In each motor of a camera stabiliser, something must hold the stack of bearings and spacers on the hollow shaft. Three motors per product make 3,000 pieces a year.

- The shaft is stainless steel with an M10 x 0.5 external thread. It ends 2.2 mm beyond the last bearing.
- That bearing's inner ring is 12.9 mm outside; its fixed outer ring begins at 13.1 mm and must not be touched.
- The room around the shaft is 15 mm in diameter and ends 2.5 mm beyond the bearing.
- It clamps the stack, whose shims set a light bearing preload, is fixed with thread-locker, and carries up to 40 N along the shaft when the unit is held upside down.
- A dealer must be able to undo it with a simple hand tool.

With only 2.5 mm of depth, a standard hexagon nut will not go in. A thin threaded ring will: 14 mm outside and 2 mm thick, which leaves 0.5 mm at each of its limits.

Two millimetres hold four turns of the 0.5 mm thread, ample for 40 N. Brass C360 runs on the stainless thread without the seizing that stainless on stainless risks, and it turns quickly from bar.

The face toward the bearing has a nose 12 mm across and 0.3 mm high. It bears only on the 12.9 mm inner ring, and the rest of the collar stands clear of the fixed ring. Two slots in the outer face, 2 mm wide and 0.75 mm deep, run in from the rim for a fork tool.

CAD program (build123d, mm):

```python
"""Shaft collar."""

from build123d import *

MOTOR_BEARING = (10, 19, 5)     # 6800ZZ
MOTOR_SHIM = (10.05, 12)        # the collar clamps bell, shims and inner rings against the shaft's head
NUT_D = 14
NUT_T = 2
NUT_SLOT = (2, 0.75)
TOP = (Align.CENTER, Align.CENTER, Align.MAX)


def outline(points, radius=0):
    """A face through the points; radius rounds all corners, or those that a dictionary names by number."""
    with BuildSketch(mode=Mode.PRIVATE) as sketch:
        turn = sum(a[0] * b[1] - a[1] * b[0] for a, b in zip(points, [*points[1:], points[0]]))
        Polygon(*(points if turn > 0 else points[::-1]), align=None)
        for k, r in (radius if isinstance(radius, dict) else dict.fromkeys(range(len(points)), radius)).items():
            if r:
                fillet(sketch.vertices().sort_by_distance((*points[k], 0))[0], r)
    return sketch.sketch


def turned(profile):
    """Revolves a list of (radius, z) about z."""
    revolve(Plane.XZ * outline(profile), Axis.Z)


NUT_PROFILE = [(MOTOR_BEARING[0] / 2, 0), (MOTOR_SHIM[1] / 2, 0), (MOTOR_SHIM[1] / 2, 0.3), (NUT_D / 2, 0.3), (NUT_D / 2, NUT_T - 0.3), (NUT_D / 2 - 0.3, NUT_T), (MOTOR_BEARING[0] / 2, NUT_T)]

with BuildPart() as collar:
    turned(NUT_PROFILE)
    with Locations((NUT_D / 2, 0, NUT_T), (-NUT_D / 2, 0, NUT_T)):
        Box(NUT_SLOT[0], NUT_SLOT[0], NUT_SLOT[1], align=TOP, mode=Mode.SUBTRACT)

result = collar.part
```
